Each robot has a levelling link made of a steel tube with an eye at both ends. Design the eye; 600 a year.

Take the bearing's axis as x = 0, with the tube along +x. The tube is S235 box section, 60 × 40 mm with 4 mm walls, and starts at x = 80. Its 60 mm side lies in the plane of the eye, and its 40 mm side along the bearing's axis. The ends of its two wide faces are bevelled. The link pulls and pushes with up to 13 kN, reversing, and perhaps twice that in a rare hard stop, so the joint must carry through the tube's whole wall.

The bearing is 72 mm outside and 28 mm wide (at one end of the link 27 mm, with a 1 mm shim under the circlip), and must lie in the tube's middle plane. It goes in from one side, where a 72 × 2.5 circlip in a groove 75 mm across keeps it. The two bearing axes must end up parallel and 1,595 mm apart.

Welding pulls the eyes out of line, so only the outline and the tenon are finished first; seat and groove are milled once the link is welded.

S235 plate, 40 mm thick like the tube, is flame-cut to a 50 mm radius. That leaves 14 mm round the bearing and 12.5 mm at the groove, where 13 kN gives a mean stress of little more than 10 MPa, and a hard stop about double.

A tenon, 51.4 × 31.4 mm, reaches 20 mm into the tube. With 0.3 mm of play on each side it centres the eye both ways, and 4 mm bevels along its four long edges clear the tube's corners. It backs a butt weld all round, where a 4 mm root gap lets the weld go through the wall. Nothing on the eye stops the tube, so 4 mm spacers set the gap until the eye is tacked. On the narrow sides the eye is 68 mm high against the tube's 60, and the weld runs out on the 4 mm ledges.

Fillets alone on those narrow sides would miss the brief: a 4 mm fillet has a throat of 2.8 mm at most against the wall's 4 mm, and leaves the wall's end unfused behind it, where the reversing load can start a crack. So the neck ends at x = 76 there too. The tube's designer is asked to bevel the ends of its narrow faces as well, by 2 mm at 45° like the wide ones.

The seat is bored to 71.97 mm for a press fit. A 6 mm shoulder on one side and the circlip 6 mm in from the other centre the bearing. The 27 mm one lies 0.5 mm off the middle because of its shim; at 13 kN that bends the tube with 6.5 N m, which adds less than 1 MPa.

CAD program (build123d, mm):

```python
"""Upper link eye."""

import functools
import math
from collections import namedtuple
from build123d import *

EDGE_BREAK = 0.5
RIM_BREAK = 1
PRESS = 0.03
LINK_BEARING_D = 72
ROLLER_W = 28
Hub = namedtuple("Hub", "x y r")
ROD_W = 40
ROD_H = 60
ROD_WALL = 4
EYE_R = 50
EYE_L = 80
TENON_L = 20
TENON_W = 51.4
TENON_BEVEL = 4  # clears the tube's inner corners
ROOT_GAP = 4
PITCHES = {3: 0.5, 4: 0.7, 5: 0.8, 6: 1, 8: 1.25, 10: 1.5, 12: 1.75, 16: 2, 20: 2.5}
POINT = math.tan(math.radians(31))  # a drill's cone, per radius


def down(z, x=0, y=0):
    return Plane((x, y, z), (1, 0, 0), (0, 0, -1))


def bends(stations):
    """The arcs of an outline: centre, radius (negative in a hollow), the heading into it and its turn."""
    size = [s.r if isinstance(s, Hub) else 0 for s in stations]
    heading = []
    for k, (a, b) in enumerate(zip(stations, stations[1:] + stations[:1])):
        heading.append(math.atan2(b[1] - a[1], b[0] - a[0]) + math.asin((size[k] - size[(k + 1) % len(size)]) / math.dist(a[:2], b[:2])))
    arcs = []
    for k, (x, y, r) in enumerate(stations):
        into, turn = heading[k - 1], (heading[k] - heading[k - 1]) % math.tau
        turn -= math.tau * (size[k] < 0)
        if not size[k]:
            turn -= math.tau * (turn > math.pi)
            back, r = r * math.tan(abs(turn) / 2), math.copysign(r, turn)
            x, y = x - back * math.cos(into) - r * math.sin(into), y - back * math.sin(into) + r * math.cos(into)
        arcs.append((x, y, r, into, turn))
    return arcs


def outline(stations, inset=0, z=0):
    """A face bounded by straights and tangent arcs."""
    arcs = [[(x + (r - inset) * math.sin(into + turn * t), y - (r - inset) * math.cos(into + turn * t), z) for t in (0, 0.5, 1)] for x, y, r, into, turn in bends(stations)]
    edges = [e for a, b in zip(arcs, arcs[1:] + arcs[:1]) for e in (Edge.make_three_point_arc(*a), Edge.make_line(a[2], b[0]))]
    return Face(Wire(edges))


def lathe(outer, inner=()):
    """A body of revolution about Z from (diameter, z) along its outside and along its bore, both with z rising."""
    inner = list(inner) or [(0, outer[0][1]), (0, outer[-1][1])]
    with BuildPart() as turned:
        with BuildSketch(Plane.XZ) as section:
            Polygon(*[(d / 2, z) for d, z in list(outer) + inner[::-1]], align=None)
        revolve(section.sketch, Axis.Z)
    return turned.part


def stepped(z, *steps, edge=0.5, bore=False):
    """(diameter, z) along steps (diameter, up to z) that start at z; outer corners are chamfered."""
    way, points = (-1 if bore else 1), []
    for k, (d, end) in enumerate(steps):
        free = [not 0 <= j < len(steps) or way * (d - steps[j][0]) > 2 * edge for j in (k - 1, k + 1)]
        points += [(d - way * 2 * edge, z), (d, z + edge)] if free[0] and edge and d else [(d, z)]
        points += [(d, end - edge), (d - way * 2 * edge, end)] if free[1] and edge and d else [(d, end)]
        if k and 0 < abs(d - steps[k - 1][0]) < 0.5:  # a relief begins with a shallow ramp
            j = len(points) - 2 - free[1]
            j, shift = (j, 1) if d < steps[k - 1][0] else (j - 1, -1)
            points[j] = (points[j][0], points[j][1] + shift)
        z = end
    return points


def ring(outside, inside, z0, z1, edge=0):
    return lathe(stepped(z0, (outside, z1), edge=edge), stepped(z0, (inside, z1), edge=edge, bore=True))


Seat = namedtuple("Seat", "name plane face steps core lead in_line rim", defaults=[1, False, False])
CLEAR = {3: 3.4, 4: 4.5, 5: 5.5, 6: 6.6, 8: 9, 10: 11, 12: 13.5, 16: 17.5, 20: 22}
COUNTERBORE = {6: 11, 8: 15, 10: 18, 12: 20}
SINK = 13.5


def tap_drill(d):
    return {8: 6.8, 12: 10.2}.get(d, round(d - PITCHES[d], 1))


@functools.cache
def hole_shape(kind, d, depth):
    bore = {"tap": tap_drill, "sink": CLEAR.get, "counterbore": CLEAR.get}.get(kind, float)(d)
    end = depth + 3 * PITCHES[d] if kind == "tap" else depth
    mouth = {"drill": lambda: [(d, 0)], "tap": lambda: [(bore, -depth), (d, -depth), (d, 0)], "ream": lambda: [(d, -0.8), (d + 1.6, 0)], "sink": lambda: [(bore, (bore - SINK) / 2), (SINK, 0)],
             "mouth": lambda: [(d, -RIM_BREAK), (d + 2 * RIM_BREAK, 0)],
             "counterbore": lambda: [(bore, -d - 0.5), (COUNTERBORE[d], -d - 0.5), (COUNTERBORE[d], 0)]}[kind]()
    tip = [(0, -end - bore / 2 * POINT)] if bore <= 25 else [(0, -end)]
    return lathe(tip + [(bore, -end)] + mouth + [(mouth[-1][0], 2)], [(0, 2)])


def drilled(table):
    """The cutters for a table of holes."""
    return [hole_shape(h.kind, h.d, h.depth).moved(h.plane.location * Pos(*spot)) for h in table for spot in h.spots]


def seat_steps(seat):
    """Diameter, start, depth and lead-in of each step; a shallow relief has none."""
    return [(d, top, depth, seat.lead * (depth - top > 2)) for (d, depth), top in zip(seat.steps, [0] + [s[1] for s in seat.steps])]


def bored(table):
    """The cutters for a table of seats."""
    cutters = []
    for seat in table:
        if seat.steps:
            wall = [p for d, top, depth, lead in seat_steps(seat) for p in ((d + 2 * lead, -top), (d, -top - lead), (d, -depth))[not lead:]]
            cutters.append(lathe(wall[::-1] + [(wall[0][0], 1)]).moved(seat.plane.location))
        if seat.rim:
            cutters.append(lathe(*[[(2 * (seat.face + RIM_BREAK), -2 * RIM_BREAK), (2 * (seat.face + RIM_BREAK + way * 3 * RIM_BREAK), RIM_BREAK)] for way in (1, -1)]).moved(seat.plane.location))
    return cutters


def clip_groove(plane):
    """For a circlip that lies on the plane."""
    return ring(CLIP_GROOVE[0], 60, 0, CLIP_GROOVE[1]).moved(plane.location)


CLIP_GROOVE = (75, 2.65)


def flat(stations, thickness, holes=(), windows=(), broken=False):
    with BuildPart() as piece:
        extrude(outline(stations), thickness)
        for window in windows:
            extrude(outline(window), thickness, mode=Mode.SUBTRACT)
        if broken:
            chamfer([e for face in piece.faces().filter_by(Axis.Z) for e in face.edges()], EDGE_BREAK)
        if holes:
            add(drilled(holes), mode=Mode.SUBTRACT)
    return piece.part


EYE_NECK = [(EYE_L - 30, ROD_H / 2 + 4, 30), (EYE_L - ROOT_GAP, ROD_H / 2 + 4, 2)]
EYE_LINE = [Hub(0, 0, EYE_R), *[(x, -y, r) for x, y, r in EYE_NECK], *EYE_NECK[::-1]]
TENON_STEP, EYE_SHOULDER = ROD_WALL + 0.3, (ROD_W - ROLLER_W) / 2
EYE_SEAT, EYE_CLIP = Seat("bearing seat", down(0), 0, [(LINK_BEARING_D - PRESS, ROD_W - EYE_SHOULDER), (63, ROD_W + 0.5)], 57), down(EYE_SHOULDER)

with BuildPart() as eye:
    add(flat(EYE_LINE, ROD_W))
    with BuildSketch(Plane.YZ.offset(EYE_L - ROOT_GAP)) as tenon:  # it backs the butt weld all round
        with Locations((0, ROD_W / 2)):
            Rectangle(TENON_W, ROD_W - 2 * TENON_STEP)
        chamfer(tenon.vertices(), TENON_BEVEL)
    extrude(tenon.sketch, ROOT_GAP + TENON_L)
    chamfer(eye.faces().sort_by(Axis.X)[-1].edges(), RIM_BREAK)  # leads into the tube
    add([*bored([EYE_SEAT]), clip_groove(EYE_CLIP)], mode=Mode.SUBTRACT)

result = eye.part
```
